At the rear of a tracked robot's frame, one such piece on each side anchors the track's tension screw and carries a removable support for the pump outlet. Taking y outward from the centre line and z up from the floor, it sits on the end of a 9.5 mm rail (outer face y = 136, end tenon z = 92 to 110); the M10 screw passes at y = 146.5, z = 134 and pulls forward with up to 4 kN on a 20 mm washer, and the support takes M8 bolts at y = 141, z = 80 and 160. A 230 mm round flange on the centre line, 170 mm up, must pass rearward between the two pieces, the track begins at y = 152 and bends round the rear wheel with its inner face 91 mm from an axle that stands 54 mm ahead of the rail's end and 113 mm up, wheel parts begin at y = 167, and 200 pieces a year work in silty water.

The screw pulls 10.5 mm outside the rail, so the plate bends about the rail's outer face: 4 kN × 10.5 mm = 42 N m. Even if only a strip as tall as the 32 mm ear carried it, 9.53 mm plate would see 87 MPa. S235 is enough, and the same thickness gives the M8 bolts more than one diameter of thread.

The body runs from y = 120 to 149. Its inner edge leaves the 230 mm flange 5 mm on each side. The screw's 11 mm hole would break out of an edge at 149, so an ear reaches to 160 there, which leaves 8 mm of metal beside the hole and supports the whole washer. The track's edge at 152 keeps the rest of the body to 149. The ear reaches past that edge but lies inside the loop: its farthest corner is 73.5 mm from the wheel's axle, 17 mm short of the rubber.

A slot open toward the centre line takes the rail's tenon and sets the height for welding. The outline, slot and screw hole are laser-cut, and the two M8 holes are tapped before painting.

The model, in build123d:

```python
"""End plate. X is the brief's y, outward from the centre line, and Y is its z, up from the floor; Z runs through the plate's thickness."""

from build123d import *

PLATE_10 = 9.53
SLOT_PLAY = 0.2  # of a laser-cut tenon in its slot
CLEARANCE = {5: 5.5, 6: 6.6, 8: 9, 10: 11, 12: 13.5, 16: 17.5}
TRACK_IN = 91
TRACK_T = 12
TREAD_H = 10
AXLE_Z = TRACK_IN + TRACK_T + TREAD_H
RAIL_Y = 136  # outer face
RAIL_TOP = 181
REAR_BOTTOM = 64
END_PLATE_Y, END_PLATE_EAR_Y, END_PLATE_EAR_H = (120, 149), 160, 32  # the outlet's flange passes between the two end plates
SADDLE_BOLT_Y = 141
SADDLE_BOLT_Z = (80, 160)
END_TENON = (92, 110)
TENSION_D = 10
TENSION_OFFSET = 10.5
TENSION_RISE = 21
TENSION_Y, TENSION_Z = RAIL_Y + TENSION_OFFSET, AXLE_Z + TENSION_RISE  # a straight key reaches the screw beside the track


def outline(*corners):
    """A face through the corners (u, v), or (u, v, r) where a corner is rounded."""
    with BuildSketch(mode=Mode.PRIVATE) as face:
        area = sum(a[0] * b[1] - a[1] * b[0] for a, b in zip(corners, corners[1:] + corners[:1]))
        Polygon(*[c[:2] for c in (corners if area > 0 else corners[::-1])], align=None)
        for u, v, r in (c for c in corners if len(c) == 3):
            fillet(face.vertices().sort_by_distance((u, v, 0))[0], r)
    return face.sketch


def tenon(u, v):
    """A rectangle over the spans u and v."""
    return outline((u[0], v[0]), (u[1], v[0]), (u[1], v[1]), (u[0], v[1]))


def mortise(u, v, play=SLOT_PLAY):
    """The slot for a tenon of that section."""
    return tenon(*[(min(span) - play / 2, max(span) + play / 2) for span in (u, v)])


(inner, outer), ear = END_PLATE_Y, END_PLATE_EAR_H / 2
with BuildPart() as plate:
    with BuildSketch():
        add(outline((inner, REAR_BOTTOM, 3), (outer, REAR_BOTTOM, 5), (outer, TENSION_Z - ear, 4), (END_PLATE_EAR_Y, TENSION_Z - ear, 6), (END_PLATE_EAR_Y, TENSION_Z + ear, 6), (outer, TENSION_Z + ear, 4), (outer, RAIL_TOP, 6), (inner, RAIL_TOP, 3)))
        add(mortise((inner, RAIL_Y), END_TENON), mode=Mode.SUBTRACT)
        with Locations((TENSION_Y, TENSION_Z)):
            Circle(CLEARANCE[TENSION_D] / 2, mode=Mode.SUBTRACT)
    extrude(amount=PLATE_10)
    with Locations(*[(SADDLE_BOLT_Y, z) for z in SADDLE_BOLT_Z]):
        Hole(8 / 2)

result = plate.part
```
